Please design the lower spring seat of an off-road shock absorber. Datum: the face under the spring, positive toward the lower eye.

- The spring is 96 mm outside and 74 mm inside, and pushes with up to 6.8 kN.
- The eye's round body is 45 mm across and runs from 18 mm to 52 mm. The seat must slip off over it so that springs can be changed.
- A ring of 2.5 mm wire sits in a groove of that body, centred at 47.5 mm and 47.5 mm across. It takes the load, and must be free to come out when the seat is pushed back toward the spring.
- A polyurethane stop 42 mm across stands on the eye's face at 18 mm and swells when crushed.
- At full bump the 50 mm damper body comes in as far as 6 mm.

The open side faces up, into mud and water. Quantity: 20,000 a year.

The load must pass from a wide spring to a narrow ring, around a polyurethane stop, so the seat becomes a deep cup. At 20,000 a year I die cast it in A380 aluminium.

A 94 mm flange carries the spring, and an 18 mm skirt, 72.4 mm across at its root, centres it. The cup narrows inside to 62.5 mm at its floor, 42 mm from the datum, which leaves the 42 mm stop about 10 mm a side to swell. The floor's hole is 45.6 mm, to pass the eye. Behind it a 47.8 mm recess surrounds the wire ring, so the ring cannot spring open while the seat is loaded.

An upward-facing cup would hold water. Five scallops run in from the closed end and break through the wall as windows, which drain it at the floor and draw straight out of the die. The ribs between them keep about 580 mm²: 6,800 / 580 = 12 MPa of direct stress. Bending adds far more. The wire bears about 11.6 mm inside the ribs' middle, so each rib's foot, 18 mm wide and 6.4 mm thick, sees up to 6,800 / 5 × 11.6 / (18 × 6.4² / 6) = 128 MPa, less what the floor's ring takes. With the direct stress that is 140 MPa, and A380 yields at about 160 MPa. This sets the cup's closed end at 75 mm outside: at 70 mm the ribs' feet would be only 4.4 mm thick and see up to 246 MPa. The outside still tapers by 1.3° a side, to leave the die.

The model, in FreeCAD:

```python
"""Retainer. Pushed toward the springs it frees its wire ring, and then slips off over the rod eye."""

import math
import FreeCAD as App
import Part
from FreeCAD import Vector

EDGE = 0.5
WIRE_D = 2.5
WIRE_R = 1.4
PILOT_PLAY = 0.6
DRAFT, CAST_R, GATE_FLAT = 3, 0.8, 0.5
SEAT_OD, SEAT_T, SKIRT_H, SKIRT_WALL, PAD_D, PAD_H = 94, 5, 18, 2, 7, 1.2
BELL_D, BELL_END_D, BELL_L, BELL_R = 77, 75, 50, 7  # the wide closed end thickens the ribs' feet against bending
FLOOR_D, FLOOR_Z = 62.5, 42
WINDOWS, WINDOW_W, WINDOW_Z, WINDOW_R, WINDOW_FLOOR, WINDOW_FLARE = 5, 16, 19, 6, 29.5, 35
EYE_D = 45
KEEP_Z = 47.5
KEEP_ROOM = 0.3
TENDER = (11, 96, 3.25, 1.8)
SPRING_PLAY = 1.6
TENDER_PILOT = TENDER[1] - 2 * TENDER[0] - SPRING_PLAY
WIRE_SHIFT = WIRE_R - WIRE_D / 2
SLOPE = math.tan(math.radians(DRAFT))


def circles(body, *diameters):
    return [
        e
        for e in body.Edges
        if isinstance(e.Curve, Part.Circle) and any(abs(2 * e.Curve.Radius - d) < 0.01 for d in diameters)
    ]


def around(shape):
    return [shape.rotated(Vector(0, 0, 0), Vector(0, 0, 1), k * 360 / WINDOWS) for k in range(WINDOWS)]


def facing_out(x, z, slope):
    """Placement whose Z axis points outward along X, rising by slope, and whose Y axis points up."""
    rotation = App.Rotation(Vector(0, 1, 0), Vector(-slope, 0, 1), Vector(1, 0, slope), "ZXY")
    return App.Placement(Vector(x, 0, z), rotation)


def scallop_outline(height):
    """Outline of a scallop at a height above its floor, with the two lower corners rounded."""
    length = 2 * BELL_L
    grow = height * math.tan(math.radians(WINDOW_FLARE))
    cos_draft = math.cos(math.radians(DRAFT))
    far = WINDOW_W / 2 + SLOPE * length + grow / cos_draft
    corner_x = WINDOW_W / 2 + SLOPE * WINDOW_R - WINDOW_R / cos_draft
    corner_r = WINDOW_R + grow
    turn = math.radians(90 - DRAFT)
    right = [
        Vector(corner_x + corner_r * math.sin(a), WINDOW_R - corner_r * math.cos(a), height)
        for a in (0, turn / 2, turn)
    ]
    left = [Vector(-p.x, p.y, p.z) for p in reversed(right)]
    return Part.Wire([
        Part.Arc(*right).toShape(),
        Part.makePolygon([right[-1], Vector(far, length, height), Vector(-far, length, height), left[0]]),
        Part.Arc(*left).toShape(),
        Part.LineSegment(left[-1], right[0]).toShape(),
    ])


def retainer_scallops():
    """Scallops run in from the closed end and break through the wall as windows."""
    depth = BELL_D / 2 + 2 - WINDOW_FLOOR
    scallop = Part.makeLoft([scallop_outline(0), scallop_outline(depth)], True, True)
    scallop.Placement = facing_out(WINDOW_FLOOR, WINDOW_Z, SLOPE)
    return around(scallop)


skirt, recess, seat_z = TENDER_PILOT, EYE_D + 2 * WIRE_R, KEEP_Z + WIRE_SHIFT
hole = EYE_D + PILOT_PLAY
skirt_end = skirt - SLOPE * SKIRT_H
lip_z = seat_z - math.sqrt(WIRE_R**2 - (PILOT_PLAY / 2) ** 2)
seat_mid = WIRE_R * math.sqrt(0.5)

# half section, with the wire ring's round seat
points = [
    Vector(x, 0, z)
    for x, z in (
        (hole / 2, lip_z),
        (hole / 2, KEEP_Z - WIRE_R - EDGE),
        ((hole + PILOT_PLAY) / 2, FLOOR_Z),
        (FLOOR_D / 2, FLOOR_Z),
        (skirt_end / 2 - SKIRT_WALL, -SKIRT_H),
        (skirt_end / 2, -SKIRT_H),
        (skirt / 2, 0),
        (SEAT_OD / 2, 0),
        ((SEAT_OD - SLOPE * SEAT_T) / 2, SEAT_T),
        (BELL_D / 2, SEAT_T),
        (BELL_END_D / 2, BELL_L),
        (recess / 2 + KEEP_ROOM, BELL_L),
        (recess / 2, seat_z),
    )
]
seat = Part.Arc(points[-1], Vector(EYE_D / 2 + seat_mid, 0, seat_z - seat_mid), points[0])
section = Part.Face(Part.Wire([Part.makePolygon(points), seat.toShape()]))
cup = section.revolve(Vector(0, 0, 0), Vector(0, 0, 1), 360)
cup = cup.makeFillet(BELL_R, circles(cup, BELL_END_D))
cup = cup.makeFillet(CAST_R, circles(cup, BELL_D, FLOOR_D, skirt))

# ejector pads
pad = Part.makeCone(PAD_D / 2, PAD_D / 2 - PAD_H, PAD_H, Vector((SEAT_OD - PAD_D) / 2 - EDGE, 0, SEAT_T))
cup = cup.multiFuse(around(pad))

for scallop in retainer_scallops():
    cup = cup.cut(scallop)

# where the gate is trimmed off
gate = Part.makeBox(SEAT_OD / 3, SEAT_OD / 3, 2, Vector(-SEAT_OD / 6, -SEAT_OD / 6, 0))
gate.Placement = facing_out(SEAT_OD / 2 - GATE_FLAT, 0, SLOPE / 2)
result = cup.cut(gate).removeSplitter()
Part.show(result)
```
